A stylus rod with an M5 thread must stand out square from a flat aluminium strip, 22 mm wide, and this part holds it there. The strip has two M3 threads, one above the other, 15 mm apart, for cap screws with 5.5 mm heads; the rod's axis is midway between them. A nut locks the rod from the front. The rod has to be earthed through this part, by a ring terminal under one of the two screws. If the stylus hits something solid, its tip is pushed up with 41 N, 88.5 mm from the strip. The robot works indoors, and the workshop makes 20 a year.

The part has to conduct and must not corrode under the terminal, so it is bare 303 stainless, which also turns well. Being round, it comes off the lathe nearly finished; only the two 3.4 mm screw holes are drilled, in a jig.

The disc is 22 mm across, as wide as the strip, and 2 mm thick. The width helps in a stall. The flange pivots on its upper edge, 18.5 mm from the lower screw, and 41 N × 88.5 mm pulls that screw with about 200 N, which an M3 carries easily.

The hub is 9 mm across. That leaves 2 mm of wall round the M5 thread, and 0.25 mm between the hub and the screw heads. With the disc it is 8 mm long, so the rod can screw in deeper than its own diameter, and the lock nut bears on the hub's flat end. The end's edge has a 0.4 mm chamfer.

The part in FreeCAD (millimetres):

```python
"""Stylus flange."""

import FreeCAD as App
import Part
from FreeCAD import Vector

CLEAR = {2: 2.4, 3: 3.4, 4: 4.5, 5: 5.5}
ROD_D = 5
FLANGE_D, FLANGE_T, FLANGE_HOLES, HUB_D, FLANGE_L = 22, 2, 15, 9, 8

flange = Part.makeCylinder(FLANGE_D / 2, FLANGE_T)
hub = Part.makeCylinder(HUB_D / 2, FLANGE_L)
part = flange.fuse(hub).removeSplitter()
top_edge = [e for e in part.Edges if abs(e.CenterOfMass.z - FLANGE_L) < 1e-4]
part = part.makeChamfer(0.4, top_edge)

holes = [Part.makeCylinder(ROD_D / 2, FLANGE_L + 2, Vector(0, 0, -1))]  # M5
for y in (-FLANGE_HOLES / 2, FLANGE_HOLES / 2):
    holes.append(Part.makeCylinder(CLEAR[3] / 2, FLANGE_L + 2, Vector(0, y, -1)))

result = part.cut(holes).removeSplitter()
Part.show(result)
```
